While a fitter wires a ceiling fan, the fan must hang from the ceiling plate and leave both hands free. This part holds it there.

- It is fixed to the flat underside of a 3 mm steel plate, 36 mm wide.
- The fan hangs by a 4.5 mm hole in the rim of a 1 mm steel cover, which the fitter must be able to hook on and lift off.
- Load: the fan's weight, at most 55 N, for the time of wiring.
- The closed cover leaves at least 35 mm below the plate.
- Indoors, dry, hidden after fitting.
- 100,000 a year.

A 4.5 mm hole has to slip over the part, so it is a hook of 4 mm round wire: mild steel S235, bent, welded to the plate and zinc plated.

A straight leg, 14 mm long, lies against the plate for the weld. The wire then turns down, runs 10 mm and curls through 150° on a 6 mm centreline radius. The bowl's centre lies directly below the leg's end, so the load hangs close to the weld. The 8 mm tip leans outwards and leaves about 9 mm under the leg for the rim to pass.

In the shank the bending is 55 × 6 / 6.28 = 53 MPa, and somewhat more on the inside of the curve. The hook reaches 26 mm below the plate, within the 35 mm.

The model, in FreeCAD:

```python
"""Hook. The fan hangs here, by a hole in the cover's rim, while it is wired.

+Y points down from the plate. The origin is on the wire's centreline, where the
leg ends and the bend begins; the plate's underside lies at Y = -2.
"""

import math

import FreeCAD as App
import Part
from FreeCAD import Vector

HOOK_D = 4
HOOK_R = 6
HOOK_LEG = 14
HOOK_DROP = 10
HOOK_CURL = 150
HOOK_TIP = 8

curl = math.radians(HOOK_CURL)

bend_centre = Vector(0, HOOK_R, 0)
curl_centre = Vector(0, HOOK_R + HOOK_DROP, 0)


def on_arc(centre, angle):
    return centre + Vector(HOOK_R * math.cos(angle), HOOK_R * math.sin(angle), 0)


leg_start = Vector(-HOOK_LEG, 0, 0)
leg_end = Vector(0, 0, 0)
drop_start = Vector(HOOK_R, HOOK_R, 0)
drop_end = Vector(HOOK_R, HOOK_R + HOOK_DROP, 0)
curl_end = on_arc(curl_centre, curl)
tip = curl_end + Vector(-HOOK_TIP * math.sin(curl), HOOK_TIP * math.cos(curl), 0)

path = Part.Wire([
    Part.LineSegment(leg_start, leg_end).toShape(),
    Part.Arc(leg_end, on_arc(bend_centre, -math.pi / 4), drop_start).toShape(),
    Part.LineSegment(drop_start, drop_end).toShape(),
    Part.Arc(drop_end, on_arc(curl_centre, curl / 2), curl_end).toShape(),
    Part.LineSegment(curl_end, tip).toShape(),
])

profile = Part.Wire(Part.makeCircle(HOOK_D / 2, leg_start, Vector(1, 0, 0)))

result = path.makePipeShell([profile], True, False)
Part.show(result)
```
